A robot track's carriage is a ring round a fixed cover, and this plate closes its front side between a carrier below and a deck 50 mm above. Measured from the carriage's middle, the cover's edge is at 390 mm and the carriage's outer face at 420 mm; the carriage is 950 mm long. M12 screws run vertically through the joint 407.5 mm out: five from above at 215 mm pitch, eight from below at ±100, ±272, ±328 and ±460 mm, each with 55 kN. Two 10 mm dowels stand at ±300 mm. Three 4 mm oil tubes, 16 mm apart about -160 mm, swing out round the cover to 412 mm. An emergency stop pulls the carrier down with 47 kN, 340 mm out. Sixty a year are needed.

The pull acts 67.5 mm inboard of the screws, so it pries the joint with 47 x 0.0675 = 3.2 kN·m. A bar 25 mm thick, centred on the screws, gives a lever of 12.5 mm: (13 x 55 - 47) x 0.0125 = 8.4 kN·m. It also leaves 5 mm to the cover.

The plate is bright S235 flat bar, sawn to 950 mm. Its top and bottom are milled to 50 mm, since they set the deck's height and must be parallel. The screws press it with about 34 MPa.

The oil tubes need a way past the cover's edge. A pocket 48 mm wide and 18 mm deep is milled over the full height of the inner side. It falls between two screws and leaves a 7 mm wall that hides the tubes. Screw holes are 13.5 mm, so the ring can settle before it is tightened. The dowel holes are then reamed through the whole stack. Oil keeps off rust.

CAD program (FreeCAD, mm):

```python
"""Front side plate. x counts from the carriage's middle; y = 0 is the line of the screws, 407.5 mm out, and y points inward; z counts up from the carrier."""

import FreeCAD as App
import Part
from FreeCAD import Vector

DECK_L = 950
SIDE_T = 25
SIDE_H = 50
DECK_SCREW_PITCH, DECK_SCREWS = 215, 5
DOWEL_X = 300
TIE_X = (100, 272, 328, 460)
DUCT_X = -160
DUCT_W = 48
DUCT_IN_SIDE = 18
CLEARANCE = {5: 6.6, 6: 6.6, 8: 9, 10: 11, 12: 13.5, 16: 17.5}
LEAD_IN = 0.5
DRIVE_FIT = 0.01


def clear(size, x):
    return Part.makeCylinder(CLEARANCE[size] / 2, SIDE_H, Vector(x, 0, 0))


def reamed(d, x):
    hole = Part.makeCylinder(d / 2, SIDE_H, Vector(x, 0, 0))
    lead_in = Part.makeCone(d / 2, d / 2 + LEAD_IN, LEAD_IN, Vector(x, 0, SIDE_H - LEAD_IN))
    return hole.fuse(lead_in)


def row(count, pitch, middle=0):
    return [middle + (k - (count - 1) / 2) * pitch for k in range(count)]


def pair(pitch, middle=0):
    return row(2, pitch, middle)


def both_ways(places):
    return sorted(side * x for x in places for side in (-1, 1))


DECK_SCREW_X = row(DECK_SCREWS, DECK_SCREW_PITCH)
TIE_SCREW_X = both_ways(TIE_X)

part = Part.makeBox(DECK_L, SIDE_T, SIDE_H, Vector(-DECK_L / 2, -SIDE_T / 2, 0))
duct = Part.makeBox(DUCT_W, DUCT_IN_SIDE, SIDE_H, Vector(DUCT_X - DUCT_W / 2, SIDE_T / 2 - DUCT_IN_SIDE, 0))
part = part.cut(duct)

for x in DECK_SCREW_X + TIE_SCREW_X:
    part = part.cut(clear(12, x))
for x in pair(2 * DOWEL_X):
    part = part.cut(reamed(10 - DRIVE_FIT, x))

result = part.removeSplitter()
Part.show(result)
```
